Two instruments hang upside down in the flooded nose of an underwater vehicle, and one shelf design should serve both. Each instrument has two M10 threads in its base, 110 mm apart along the hull.

The heavier load is a release magnet with a steel weight below it, 76 kg together. Its shelf bridges two bulkheads 325 mm apart and is welded to both. The other instrument is a 7.5 kg sonar log, 180 mm in diameter; its shelf is welded to a single bulkhead and sticks out from it. Allow three times the weight for launching. Six shelves a year.

The gap between the bulkheads fixes the length at 325 mm, and the shelf with one free end can have the same length, so both are one part. It is laser-cut 5052, which can be welded to its neighbours without a bracket.

The heavy case is 76 kg × 3 × 9.81 N/kg = 2240 N, or 2.2 kN, at mid-span: a moment of 2.2 × 0.325 / 4 = 0.18 kNm. At 300 mm wide and 15 mm thick, less a 50 mm hole in the middle, the stress is 19 MPa. The free shelf carries a tenth of the weight at half its length and is strained less still.

The two 11 mm holes lie on the centre line, 55 mm to each side of the middle. The instruments are held up from below, and their screws go in from the top.

The part in CadQuery (millimetres):

```python
"""Shelf."""

import cadquery as cq

MODULE, CORE_X = 1200, 3720
SEAMS = [CORE_X + MODULE * i for i in range(6)]
NOSE_X = SEAMS[5]
PLATE = 20
SHEET = 15
NOSE_ROOT_X = NOSE_X + 10
BOW_BULKHEAD_X = 10075
SHELF = (BOW_BULKHEAD_X - NOSE_ROOT_X - PLATE, 300)
SHELF_SCREW = 55
CLEARANCE = {3: 3.4, 4: 4.5, 5: 5.5, 6: 6.6, 8: 9, 10: 11, 12: 13.5, 20: 22}

result = (
    cq.Workplane("XY")
    .box(*SHELF, SHEET, centered=(True, True, False))
    .faces(">Z")
    .workplane(origin=(0, 0, SHEET))
    .hole(50)
    .pushPoints([(x, 0) for x in (SHELF_SCREW, -SHELF_SCREW)])
    .hole(CLEARANCE[10])
)
```
